An imaging sonar rides in the bow of an underwater vehicle, ahead of its mounting points. Design what carries it.

The datum is the middle of the mounting seat, a flat steel plate. Four M4 screws go down into it on a rectangle, 36 mm fore and aft by 80 mm across. The sonar is a box 122 mm wide and weighs 980 g. Each of its sides has two M5 threads: one 60 mm forward and 75 mm up, the other 45 mm forward and 55 mm up. Its underside is 38 mm above the seat, and its centre of mass 58 mm forward and 69 mm up.

Allow 50 N from either side for knocks on the quay. It lives in sea water, and we build ten a year. The sonar must lift out without disturbing the seat.

Threads in both sides suggest a fork: a base on the seat and an arm up each side. One piece of 3 mm sheet, cut by laser and folded twice, does it without welding. 5052 folds well and resists sea water, and black anodising protects it further.

The arms stand 122 mm apart inside, so the sonar drops between them and leaves by four M5 screws. The base is 50 mm long, enough for the four 4.5 mm holes.

Since the sonar sits ahead of its seat, the arms lean forward. Each narrows to about 12 mm just above its foot, and that is the weak section. A 50 N side knock gives each arm 25 N, about 52 mm away along the arm: 1.3 N m on 12 x 3² / 6 = 18 mm³, or 72 MPa if the arm stood alone. The sonar ties both arms together, which lowers it. 5052-H32 yields near 190 MPa.

CAD program (build123d, mm):

```python
"""Sonar bracket. A fork on the steel seat, whose middle is the origin; its arms lean forward, toward -x."""

from math import cos, radians, sin
from build123d import *

CLEAR = {2: 2.4, 2.5: 2.7, 3: 3.4, 4: 4.5, 5: 5.5, 6: 6.6}
SKID_Z = 25
BOW_CROSS_X = -216
CLAMP_L = 46
CLAMP_BACK = 18
CLAMP_BOLT_X = 18
BRACKET_T = 3
LOW_CLAMP_PITCH = 44
SONAR_L = 125
SONAR_W = 122
SONAR_CLAMP_PITCH, SONAR_ARM_R = 80, 9
SONAR_SCREWS = ((-276, 123), (-261, 103))  # x, z
TRIM_T = 5


def corners(size, at=(0, 0), inset=0):
    """The four corners of a rectangle, moved in by inset."""
    return [(at[0] + i * (size[0] / 2 - inset), at[1] + j * (size[1] / 2 - inset)) for i in (-1, 1) for j in (-1, 1)]


def polar(r, angle):
    return r * cos(radians(angle)), r * sin(radians(angle))


FOOT_SCREWS = {pitch: corners((2 * CLAMP_BOLT_X, pitch)) for pitch in (LOW_CLAMP_PITCH, SONAR_CLAMP_PITCH)}


def strip(plane, points, thickness, radius):
    """The section of a folded sheet along its middle line, with that inside radius."""
    with BuildSketch(plane) as section:
        with BuildLine():
            FilletPolyline(*points, radius=radius + thickness / 2)
        trace(line_width=thickness)
    return section.sketch


DOWN = (Align.CENTER, Align.CENTER, Align.MAX)


def bore(d, depth):
    Cylinder(d / 2, depth, align=DOWN, mode=Mode.SUBTRACT)


SONAR_HOLES = [(x - BOW_CROSS_X, z - SKID_Z - CLAMP_BACK - TRIM_T) for x, z in SONAR_SCREWS]

y, (tip_x, tip_z), root = (SONAR_W + BRACKET_T) / 2, SONAR_HOLES[0], 3 * BRACKET_T
with BuildPart() as bracket:
    extrude(strip(Plane.YZ, [(-y, 2 * tip_z), (-y, BRACKET_T / 2), (y, BRACKET_T / 2), (y, 2 * tip_z)], BRACKET_T, BRACKET_T), amount=SONAR_L, both=True)
    with BuildSketch(Plane.XZ):
        with BuildLine():
            fore, crest, aft = (Vector(tip_x, tip_z) + Vector(polar(SONAR_ARM_R, angle)) for angle in (210, 125, 40))
            x = CLAMP_L / 2 + 2
            Polyline(fore, (-x, root + 12), (-x, 0), (x, 0), (x, root), (-x / 2, root + 16), aft)
            ThreePointArc(aft, crest, fore)
        make_face()
        with Locations(*SONAR_HOLES):
            Circle(CLEAR[5] / 2, mode=Mode.SUBTRACT)
    extrude(amount=SONAR_W, both=True, mode=Mode.INTERSECT)
    with Locations((0, 0, BRACKET_T)), Locations(*FOOT_SCREWS[SONAR_CLAMP_PITCH]):
        bore(CLEAR[4], BRACKET_T)

result = bracket.part
```
